Four of these hold a motor plate above a base plate, so we need 100 a year. The two plates' facing surfaces are 114.3 mm apart, and all four posts must match so that the upper plate lies flat.

At each end an M5 screw comes through the plate on the post's axis and reaches up to 12.6 mm into the post. The plates' holes are 5.5 mm across with a 0.2 mm chamfer. The axis lies 9.5 mm from the plates' two nearest edges, and the post must not stick out past them.

Together the four carry 1.4 kg, with a rotor on top that runs at any speed up to 5,331 rpm. The stand must not sway in resonance in that range. Dry indoor air.

Sway settles the diameter. A 12.7 mm aluminium rod, 114.3 mm long and clamped at both ends, gives 12EI/L³ = 708 N/mm. Four of them under 1.4 kg sway near 13,600 rpm, which leaves room for joints that give a little. An 8 mm rod would come out near 5,400 rpm, right at the rotor's top speed.

I take drawn 6061-T6 rod at its stock diameter, so the lathe only faces, chamfers, drills and taps the ends. Facing to length is the one size that must match across a set.

Each end is tapped M5 to 15 mm, past the 12.6 mm that the screw reaches, and drilled to 18 mm to leave room for the tap's lead. The wall round the thread is 3.85 mm. A 0.4 mm chamfer breaks the outer edge, and a small countersink starts the screw.

The part in build123d (millimetres):

```python
"""Post."""

import math
from build123d import *

EDGE_BREAK = 0.4
POST_D = 12.7
POST_L = 114.3
POST_TAP_DEPTH = 15.0
POST_DRILL_DEPTH = 18.0
DRILL_POINT = 118
M5 = 5.0
M5_PITCH = 0.8
LEAD_IN = 0.3
UP = (Align.CENTER, Align.CENTER, Align.MIN)
DOWN = (Align.CENTER, Align.CENTER, Align.MAX)


def drill_tip(d):
    """Height of a twist drill's point."""
    return d / 2 / math.tan(math.radians(DRILL_POINT / 2))


def rims(part, d, *heights):
    """The round edges of diameter d at those heights."""
    return [e for e in part.edges().filter_by(GeomType.CIRCLE)
            if abs(e.radius - d / 2) < 1e-3 and any(abs(e.arc_center.Z - z) < 1e-3 for z in heights)]


core_d = M5 - M5_PITCH
with BuildPart() as post:
    Cylinder(POST_D / 2, POST_L, align=UP)
    chamfer(rims(post, POST_D, 0, POST_L), EDGE_BREAK)
    with Locations(Pos(0, 0, POST_L), Rot(180, 0, 0)):  # tapped at both ends
        CounterSinkHole(M5 / 2, M5 / 2 + LEAD_IN, POST_TAP_DEPTH, 90)
        Hole(core_d / 2, POST_DRILL_DEPTH)
        with Locations((0, 0, -POST_DRILL_DEPTH)):
            Cone(0, core_d / 2, drill_tip(core_d), align=DOWN, mode=Mode.SUBTRACT)

result = post.part
```
